Three upright vanes steer a car vent's air left and right, and only the middle one is driven by hand. This part makes the outer two follow it and ends the swing at 33 degrees each way. The vanes' pivots are 14.5 mm apart; from the middle pivot, the duct's side walls are 25.6 mm away on each side. Every vane has a crank pin 2.2 mm thick, 6.5 mm behind its pivot. Between the vanes' shoulders and the bearing strip below them there is a gap of 2.1 mm. Air loads each vane with about 0.3 N. Beyond the end of the swing another stop takes the hand's force. The joints run dry, without rattling, from -30 to +80 °C, and 120,000 parts are used yearly.

Dry pins and light loads suit acetal, moulded flat with all holes along the pull. The part is 1.8 mm thick, which leaves 0.15 mm above and below in the 2.1 mm gap. The gap itself keeps it on the pins, so it needs no clips.

Three holes at 14.5 mm pitch grip the pins. Plain running holes of 2.45 mm would leave 0.25 mm of play that nothing takes up: the link would rattle, and the outer vanes would waver by about 2 degrees (0.25 mm on a 6.5 mm crank). So each hole is 2.1 mm across, with a slot 1.4 mm wide and 12 mm long through its middle, along the link, and its sides spring apart by the missing 0.1 mm. With pin and hole each moulded to ±0.03 mm, and about 0.01 mm lost at 80 °C because acetal grows more than the vanes' glass-filled nylon, at least 0.1 - 0.06 - 0.01 = 0.03 mm of grip is left in a new link. Each side then presses with about 10 N, which gives about 5 N mm of friction at each pin. Acetal that is kept sprung relaxes, so within months both fall to about half or less, soonest in the heat. The sides still lie against the pins, but whether that keeps them from rattling has to be tested on links that have aged on their pins at 80 °C. Both rims of a hole are chamfered by 0.2 mm, so the pins find their way in whichever face is up. A width of 4.8 mm leaves 1.35 mm of material beside each hole and 1.7 mm beside its slot.

With equal cranks, all three vanes keep the same angle as far as their pivots allow. The outer vanes' pivots have 0.25 mm of play of their own in the bearing strips, which still lets these vanes rattle and waver by about 2 degrees. This link can't take that up, so the strips' designer is asked for a sprung tongue at each outer pivot hole, which the pin pushes aside by 0.1 mm.

The length makes the stop. At 33 degrees the link has moved 6.5 x sin 33° = 3.5 mm sideways, so each end reaches 25.6 - 3.5 = 22.1 mm from the middle, 44.2 mm in all. The rounded ends then meet the duct's walls, and no separate stop has to be moulded there.

The part in FreeCAD (millimetres):

```python
"""Vane link. Its ends meet the duct's side walls; a harder push is taken by another stop."""

from math import radians, sin, tan
import FreeCAD as App
import Part
from FreeCAD import Vector

DRAFT = 0.6
GRIP = 0.1  # the holes are this much narrower than the pins
SLOPE = tan(radians(DRAFT))
CRANK_PIN = 2.2
BAR_X = 17.5
RIM_Z = -3.7
DUCT_X = 69.5
DUCT_MID = (BAR_X + DUCT_X) / 2
LINK_T = 1.8
LINK_W = 4.8
SLOT_W = 1.4
SLOT_L = 12
LEAD_IN = 0.2
VANE_Z = -33
VANE_PITCH = 14.5
VANE_SWING = 33
VANE_CRANK = 6.5


def inset(z):
    """How far the draft has moved the duct's walls in at this depth."""
    return (RIM_Z - z) * SLOPE


def slot(length, width, thick):
    """A round-ended bar along Y, centred on the origin, standing on Z = 0."""
    r = width / 2
    h = length / 2 - r
    outline = [
        Part.LineSegment(Vector(r, -h, 0), Vector(r, h, 0)),
        Part.Arc(Vector(r, h, 0), Vector(0, h + r, 0), Vector(-r, h, 0)),
        Part.LineSegment(Vector(-r, h, 0), Vector(-r, -h, 0)),
        Part.Arc(Vector(-r, -h, 0), Vector(0, -h - r, 0), Vector(r, -h, 0)),
    ]
    wire = Part.Wire([g.toShape() for g in outline])
    return Part.Face(wire).extrude(Vector(0, 0, thick))


def link(length, width, holes, pin, thick=LINK_T):
    """A slot through each hole lets its sides spring apart and grip the pin."""
    r = (pin - GRIP) / 2
    hole = Part.makeCylinder(r, thick).multiFuse([
        # the holes' rims
        Part.makeCone(r + LEAD_IN, r, LEAD_IN),
        Part.makeCone(r, r + LEAD_IN, LEAD_IN, Vector(0, 0, thick - LEAD_IN)),
    ])
    # a quarter turn puts the seams of the round faces in the slot
    hole = hole.rotated(Vector(0, 0, 0), Vector(0, 0, 1), 90)
    gap = slot(SLOT_L, SLOT_W, thick)

    body = slot(length, width, thick)
    for y in holes:
        body = body.cut(hole.translated(Vector(0, y, 0)))
        body = body.cut(gap.translated(Vector(0, y, 0)))
    return body.removeSplitter()


reach = DUCT_X - DUCT_MID - inset(VANE_Z - VANE_CRANK) - VANE_CRANK * sin(radians(VANE_SWING))

result = link(2 * reach, LINK_W, (-VANE_PITCH, 0, VANE_PITCH), CRANK_PIN)
Part.show(result)
```
